On a stair climber's strut, a hand lever lifts a locking pin, and a coil spring pushes the lever back. There isn't enough height under the lever for the spring, so it needs a seat that gives it more.

Datum: the inner face of the lever's web, at the spring's axis. The web is 1.5 mm steel sheet with a 14.1 mm hole there. The strut's face, on which the spring stands, is 8.5 mm below the datum, and 3.9 mm when the lever is squeezed; the lever tilts 4.4 degrees on the way.

The spring is 11 mm outside and 25 mm long when free. Its rate is 3.9 N/mm and its solid length 8.4 mm. It should push with 25 to 30 N at rest and no more than 50 N squeezed. The hand closes over this place. Quantity: 600 a year.

For 25 to 30 N the spring must be 17.3 to 18.6 mm long at rest, but the lever leaves 8.5. So the seat is a cup that stands out through the web, with its floor 9 mm above the datum. The spring is then 17.5 mm long and pushes with 29 N. Squeezed, it is 12.9 mm long, 4.5 above solid, and pushes with 47 N.

The cup is turned from S235 bar, which welds to the steel lever. Its mouth is 14 mm across for 1.5 mm and fills the web's hole; above that a 16 mm shoulder rests on the web and sets the depth. The bore is 11.6 mm, so the spring has 0.3 mm a side as the lever tilts. The floor is 1.5 mm thick, and the outer edge is chamfered for the hand.

The part in CadQuery (millimetres):

```python
"""Spring cup."""

import cadquery as cq

EDGE = 0.4
LEVER_T = 1.5
LEVER_GAP = 8.5
CUP_D, CUP_DEPTH = 14, 9
LEVER_SPRING = dict(wire=1.2, outer=11, active_coils=5, free_length=25, fitted_length=LEVER_GAP + CUP_DEPTH)  # pushes with 29 N at rest, 47 N squeezed

bore = cq.Workplane("XY").circle((LEVER_SPRING["outer"] + 0.6) / 2).extrude(CUP_DEPTH)

result = (
    cq.Workplane("XY")
    .circle(CUP_D / 2)
    .extrude(LEVER_T)
    .faces(">Z")
    .workplane()
    .circle((CUP_D + 2) / 2)
    .extrude(CUP_DEPTH)
    .cut(bore)
    .faces("<Z or >Z")
    .edges()
    .chamfer(EDGE)
)
```
